This is the insulating insert that a 63 A plug slides over, at 415 V. Measure from the shoulders of the contact sleeves, z = 0, forward.

The insert stands on a floor at z = 3.5, in a socket whose mouth is at z = 77.5. The plug's shroud, 61.5 mm inside, passes round it. On a 36.5 circle at 90 degrees sit three phase sleeves (barrel 16 diameter behind z = 0, neck 11.2, band 11.6, mouth at z = 54) for 8 mm pins. The earth sleeve at 6 o'clock has barrel 18, neck 13.2, band 13.6 and mouth at z = 60, for a 10 mm pin. A pilot pin on the axis needs 6 mm clear back to z = 22.

Behind, a back part has cups with bores of 16.9 and 18.9 that reach through the floor. A 3.9 screw on the axis comes from behind and ends at z = 16. The sleeves pull forward with 275 N together. No 12 mm finger may reach a phase. Yearly need: 10,000.

A solid block this long would sink and warp, so the insert is a shell in flame-retardant, glass-filled nylon, injection moulded. The outer wall is 2.3 mm and the front 3 mm. A U-shaped wall surrounds each sleeve, and ribs, 2.5 mm thick at the front and 1.3 mm at the rear, tie these walls to a centre tube.

Outside, it tapers from 59.8 to 58.5 mm, which leaves the shroud at least 1.7 mm on diameter. The phase holes are 9 mm: a finger stays out, and so does the thick earth pin, whose own hole is 11 mm. Countersinks lead the pins in.

At the rear, part-round tongues reach down to z = 0 inside the back's cups. They stop the sleeves' shoulders from being pulled forward, and they step the joint, which lengthens the path for leakage current. The centre tube takes the pilot pin from the front and the screw from behind. About 9.4 mm of full thread holds 275 N at 275 / (π × 3.9 × 9.4) = 2.4 MPa.

The model, in build123d:

```python
"""Contact carrier."""

from math import radians, tan
from build123d import *

DRAFT = 0.5
WALL = 3
BLEND = 0.8
NOSE_R = 29.9
PITCH_R = 36.5 / 2
PHASE_PIN, EARTH_PIN = 8, 10
PHASES, EARTH = (0, 90, 180), 270
CONTACTS = [*((angle, PHASE_PIN) for angle in PHASES), (EARTH, EARTH_PIN)]
FACE_Z = 76.5
PILOT_PIN_Z = 20.5
FLOOR_Z = 3.5
PILOT_R = 1.55
PIN_PLAY = 0.2  # the sleeve's bore clears the plug's pin, so that only the tips of its sprung fingers touch it
FINGER_T = 1.5
BARREL_OVER = 4


def revolved(*outline, span=(0, 360)):
    """An outline of (r, z) turned about Z."""
    with BuildPart() as body:
        with BuildSketch(Plane.XZ.rotated((0, 0, span[0]))):
            Polygon(*outline, align=None)
        revolve(axis=Axis.Z, revolution_arc=span[1] - span[0])
    return body.part


def annulus(r0, r1, z0, z1, span=(0, 360)):
    return revolved((r0, z0), (r1, z0), (r1, z1), (r0, z1), span=span)


def post(r, root, tip, draft=DRAFT, rounded=0):
    """A round post, or the core of a hole, that narrows from its root; its tip may be rounded."""
    with BuildPart() as body:
        add(revolved((0, root), (r, root), (r - abs(tip - root) * tan(radians(draft)), tip), (0, tip)))
        if rounded:
            fillet(body.edges().sort_by(Axis.Z)[-1 if tip > root else 0], rounded)
    return body.part


def bar(width, height, root, tip, corner=0, draft=DRAFT):
    """A rectangular post that narrows from its root."""
    with BuildPart() as body:
        with BuildSketch(Plane.XY.offset(root)):
            RectangleRounded(width, height, corner) if corner else Rectangle(width, height)
        extrude(amount=abs(tip - root), taper=draft)
        if tip < root:
            mirror(about=Plane.XY.offset(root), mode=Mode.REPLACE)
    return body.part


def contact(angle):
    """The place of a sleeve; its X points outward."""
    return Rot(0, 0, angle) * Pos(PITCH_R, 0, 0)


def neck_radius(pin):
    return (pin + PIN_PLAY) / 2 + FINGER_T


# One screw draws carrier and back together on the socket's floor and traps the sleeves
ceiling = FACE_Z - WALL
with BuildPart() as carrier:
    add(post(NOSE_R, FLOOR_Z, FACE_Z, rounded=1.5))
    for angle, pin in CONTACTS:
        with Locations(contact(angle)):
            add(annulus(pin / 2, pin / 2 + BARREL_OVER + 0.2, 0, FLOOR_Z, (75, 285)))  # enters the back and takes the sleeve's shoulder
    # The hollow, less a U-shaped wall round each sleeve, the centre tube and the ribs
    with BuildPart(mode=Mode.SUBTRACT):
        add(post(NOSE_R, FLOOR_Z, ceiling))
        add(post(5.2, ceiling, FLOOR_Z), mode=Mode.SUBTRACT)
        with PolarLocations(0, 2, angular_range=180):
            add(bar(2 * PITCH_R, 2.5, ceiling, FLOOR_Z), mode=Mode.SUBTRACT)
        for angle, pin in CONTACTS:
            inner, outer = neck_radius(pin) + 1, pin / 2 + BARREL_OVER + 0.9
            with Locations(contact(angle) * Pos(10, 0, 0)):
                add(bar(20 + 2 * outer, 2 * outer, ceiling, FLOOR_Z, outer - 0.2), mode=Mode.SUBTRACT)
                add(bar(20 + 2 * inner, 2 * inner, 0, ceiling, inner - 0.2))
            with Locations(contact(angle) * Pos(inner + 4.4, 0, 0)):
                add(bar(10, 2.5, ceiling, FLOOR_Z), mode=Mode.SUBTRACT)
        add(post(NOSE_R - 2.3, 0, ceiling, rounded=BLEND), mode=Mode.INTERSECT)
    for angle, pin in CONTACTS:
        with Locations(contact(angle) * Pos(0, 0, FACE_Z)):
            CounterSinkHole(pin / 2 + 0.5, pin / 2 + 1.5, WALL, 90)
    add(post(3.5, FACE_Z, PILOT_PIN_Z, rounded=BLEND), mode=Mode.SUBTRACT)  # room for a plug's pilot pin
    add(post(PILOT_R, FLOOR_Z, FLOOR_Z + 15), mode=Mode.SUBTRACT)

result = carrier.part
```
